Above the spindle moulder, two pressers hold the wood down and against the fence. They hang from a horizontal bar, which is your part.

The bar slides through a holder with a hole 25.4 mm square and 97 mm long. Two M8 knobs clamp it from above, 20 and 77 mm behind the holder's front face. In front of that face, two blocks slide on the bar and are clamped in the same way. They are 35 mm wide, with centres at 91 and 143 mm. Each presser can push its block up with 100 N. Users should be able to pull the bar at least 50 mm further out with the holder still filled. Chips and dust are everywhere. 200 a year will do.

The holder and blocks call for a 25 mm square bar, which leaves 0.4 mm to slide. A tube is enough. The front knob holds the bar down, 20 mm behind the holder's face. With the bar pulled out by a further 68 mm and 100 N on each block, the bending at that knob is 100 × (231 + 179) = 41,000 Nmm. A 2 mm wall with rounded corners then sees 35 MPa, and from the knob to the outer block the bar bends about 0.7 mm.

I choose aluminium tube, 6063-T6, because it is light to adjust by hand. It is sawn to length and anodised so that it slides cleanly; it needs no holes, as the knobs clamp on its top face.

It is 348 mm long. In front it runs 22 mm past the outer block, and behind it stands 68 mm out of the holder. That is how far it can be pulled forward with the holder still full.

CAD program (OpenSCAD, mm):

```openscad
// Boom. X runs backward along the bar's axis; the holder's front face is at X = 33.

$fn = 96;

BOOM_X = [-150, 198];
BOOM = 25;
WALL = 2;

length = BOOM_X[1] - BOOM_X[0];

module rounded_square(size, r) {
    offset(r = r)
        square(size - 2 * r, center = true);
}

translate([BOOM_X[0], 0, 0])
    rotate([90, 0, 90])
        linear_extrude(height = length)
            difference() {
                rounded_square(BOOM, 2 * WALL);
                rounded_square(BOOM - 2 * WALL, WALL);
            }
```
